We need the fitting that joins a robot's forearm tube to its first wrist housing. Take the parting plane as z = 0, with the tube on the plus side.

The housing offers a 48 mm socket from z = -4, where it has a ledge, to 3.3. Six M3 x 8 countersunk screws come in radially at z = -0.5, at 40, 90, 150, 210, 270 and 330 degrees; their tips reach a radius of 18.8. A rubber band 7 mm wide, centred on the plane, needs a 55 mm shoulder beside it.

The tube is aluminium, 55 mm outside, and starts at z = 6. Its end is bored to 51.5 mm for 16 mm, with a keyway 2.02 wide at 180 degrees, cut to a radius of 26.55. Wires in a 2.5 mm bundle pass through the middle.

Expect 12 N m of bending or twist, and splashes. One per arm; we build 2,500 arms a year.

Bonding suits the thin tube, since a weld would soften and warp it. A 51.4 mm sleeve enters the bored end for 15 mm and leaves 0.05 mm all round for epoxy. Twist puts 12 / 0.0257 = 467 N on 2,420 mm² of bond, only 0.2 MPa. A 2 mm dowel through the sleeve runs in the keyway and sets the angle while the glue cures.

At the other end a 47.96 mm spigot slides into the housing down to its ledge. The bore there is 36 mm, so the wall is 6 mm thick. The threads go right through it, and the screw tips still end 0.8 mm short of the wires' room. Between the two, a 55 mm collar from z = 3.5 to 6 stops the tube and gives the rubber band its shoulder.

Every surface but the holes is round, so it is turned from thick 6061 tube, the same alloy family as the arm, which expands with it.

The model, in OpenSCAD:

```openscad
// Lower wrist end.

$fn = 96;

PLAY = 0.04;
EPOXY_GAP = 0.1;
LEAD_IN = 0.4;
DOWEL_FIT = 0.02;  // a dowel is so much tight in one piece, and so much free in the other
RING_T = 1;
SCREW_RING_W = 7;
LIP_T = 3;
SPIGOT_L = 4;
RADIAL_Z = -0.5;
RADIAL_THREAD = 6;
RADIAL_ANGLES = [40, 90, 150, 210, 270, 330];  // the first is out of step, so that a wrist fits one way only
WRIST_1_PORT_R = 28;
LOWER_D = 55;
LOWER_WALL = 2;
LAP = 15;         // the tubes' bored seats
SEAT_CUT = 0.25;
SLEEVE_PIN_D = 2;
SLEEVE_PIN_L = 4;
SLEEVE_PIN_OUT = 0.7;
WRIST_END_L = 6;
WRIST_END_BORE = 36;

eps = 0.01;

spigot_r = WRIST_1_PORT_R - RING_T - LIP_T;

module radial_holes() {
    for (angle = RADIAL_ANGLES)
        rotate([0, 0, angle])
            translate([spigot_r - RADIAL_THREAD - 1, 0, RADIAL_Z])
                rotate([0, 90, 0])
                    cylinder(d = 3, h = RADIAL_THREAD + 1 + eps);
}

// The dowel that runs in the tube's keyway.
module sleeve_pin_hole() {
    rotate([0, 0, 180])
        translate([LOWER_D / 2 - LOWER_WALL + SEAT_CUT + SLEEVE_PIN_OUT - SLEEVE_PIN_L, 0, WRIST_END_L + LAP / 2])
            rotate([0, 90, 0])
                cylinder(d = SLEEVE_PIN_D - DOWEL_FIT, h = SLEEVE_PIN_L);
}

module wrist_end_outline() {
    bore = WRIST_END_BORE / 2;
    spigot = spigot_r - PLAY / 2;
    sleeve = LOWER_D / 2 - LOWER_WALL + SEAT_CUT - EPOXY_GAP / 2;
    sleeve_bore = sleeve - 2.5;
    shoulder = SCREW_RING_W / 2;
    top = WRIST_END_L + LAP;

    polygon([
        [bore, -SPIGOT_L + LEAD_IN],
        [bore + LEAD_IN, -SPIGOT_L],
        [spigot - LEAD_IN, -SPIGOT_L],
        [spigot, -SPIGOT_L + LEAD_IN],
        [spigot, shoulder],
        [LOWER_D / 2, shoulder],
        [LOWER_D / 2, WRIST_END_L],
        [sleeve, WRIST_END_L],
        [sleeve, top - LEAD_IN],
        [sleeve - LEAD_IN, top],
        [sleeve_bore + LEAD_IN, top],
        [sleeve_bore, top - LEAD_IN],
        [sleeve_bore, WRIST_END_L + 3],
        [bore, shoulder]
    ]);
}

difference() {
    rotate_extrude() wrist_end_outline();
    radial_holes();
    sleeve_pin_hole();
}
```
